Each robot has two safety lidars that hang upside down beside the chassis, and each needs a mount: 100 a year. The scan must stay level within half a degree.

Datum is the side frame's outer face, at the height of its two 5.5 mm screw holes. The lidar weighs 520 g and is 84 mm in diameter. Its axis is 73 mm out from the frame. The holes are 22 and 72 mm behind that axis. The lidar's back is 18 mm above the datum height and has three M4 threads, evenly spaced on a 60 mm circle, one of them straight out from the frame. Between back and mount come rubber washers, 3.2 mm thick when fitted, on which it is levelled.

A plate closes the space 31 mm above the datum height, and a cover lies 19 mm below it. Screws are driven from inside the frame.

There are only 31 mm above the screw line, and the lidar's back and washers use 21.2 of them. A flat arm with a leg turned down against the frame fits. It is one bend in 3 mm 5052, laser-cut and tumbled. The arm's top is then 24.2 mm up, which leaves room for the M4 heads.

Droop matters more than strength. The piece is 122 mm wide, so it covers both frame holes and all three of the lidar's screws. The lidar's 5.1 N, 73 mm out, tilts arm and leg by about 0.06°, well inside the half degree. Bending tolerance will be larger than that, and the three screws level it out on the washers.

The leg carries two pressed-in M5 nuts, since the screws come from inside the frame. It ends 13 mm below the screw line, clear of the cover. Turned half round, the same piece holds the other lidar.

The model, in FreeCAD:

```python
"""Lidar hanger, drawn where it stands on the robot: x points out from the frame, -y forward, and z up from the floor.

The datum, the frame's outer face at the height of its screw holes, is at x = 143, z = 238. The lidar's axis is at x = 216, y = -350.
"""

import math
import FreeCAD as App
import Part
from FreeCAD import Vector

WALL = 3
BAND_Z = 216
T, BEND_R = 3, 3
FRAME_X = 140
LIDAR_AT = (216, -350)
LIDAR_D = 84
LIDAR_Z = 178
LIDAR_H, LIDAR_PCD, HANGER_Y, HANGER_HOLES = 78, 60, (-388, -266), (-328, -278)
MOUNT_FITTED = 3.2
HANGER_Z, HANGER_SCREW_Z = LIDAR_Z + LIDAR_H + MOUNT_FITTED, 238
CLEAR = {3: 3.4, 4: 4.5, 5: 5.5, 6: 6.6, 8: 9}  # ISO 273, medium
CLINCH = {4: (5.4, 7.9, 2), 5: (6.4, 8.7, 2), 6: (8.7, 11, 4)}  # self-clinching nuts: shank, body, height


def sin(angle):
    return math.sin(math.radians(angle))


def cos(angle):
    return math.cos(math.radians(angle))


LIDAR_SCREWS = [(LIDAR_AT[0] + LIDAR_PCD / 2 * cos(a), LIDAR_AT[1] + LIDAR_PCD / 2 * sin(a)) for a in (0, 120, 240)]


def folded(foot, corner, tip, radius, t):
    """The section of a strip of thickness t, up from foot to corner and out to tip along its middle line, with a bend of an inside radius."""
    y = foot.y
    bend = corner + Vector(t / 2 + radius, 0, -t / 2 - radius)

    def on_bend(r, angle):
        return bend + Vector(r * cos(angle), 0, r * sin(angle))

    outer = [on_bend(radius + t, a) for a in (180, 135, 90)]
    inner = [on_bend(radius, a) for a in (90, 135, 180)]
    tip_top, tip_under = Vector(tip.x, y, tip.z + t / 2), Vector(tip.x, y, tip.z - t / 2)
    foot_in, foot_out = Vector(foot.x + t / 2, y, foot.z), Vector(foot.x - t / 2, y, foot.z)
    edges = [
        Part.LineSegment(foot_out, outer[0]).toShape(),
        Part.Arc(*outer).toShape(),
        Part.makePolygon([outer[2], tip_top, tip_under, inner[0]]).Edges,
        Part.Arc(*inner).toShape(),
        Part.makePolygon([inner[2], foot_in, foot_out]).Edges,
    ]
    return Part.Face(Part.Wire([edges[0], edges[1], *edges[2], edges[3], *edges[4]]))


leg, arm = FRAME_X + 1.5 * T, HANGER_Z + T / 2
section = folded(
    Vector(leg, HANGER_Y[1], BAND_Z + 3 * WALL),
    Vector(leg, HANGER_Y[1], arm),
    Vector(LIDAR_AT[0] + LIDAR_D / 2, HANGER_Y[1], arm),
    BEND_R,
    T,
)
hanger = section.extrude(Vector(0, HANGER_Y[0] - HANGER_Y[1], 0))

holes = [Part.makeCylinder(CLEAR[4] / 2, 3 * T, Vector(x, y, HANGER_Z - T)) for x, y in LIDAR_SCREWS]
holes += [
    Part.makeCylinder(CLINCH[5][0] / 2, 2 * T, Vector(leg - T, y, HANGER_SCREW_Z), Vector(1, 0, 0))
    for y in HANGER_HOLES
]

result = hanger.cut(holes)
Part.show(result)
```
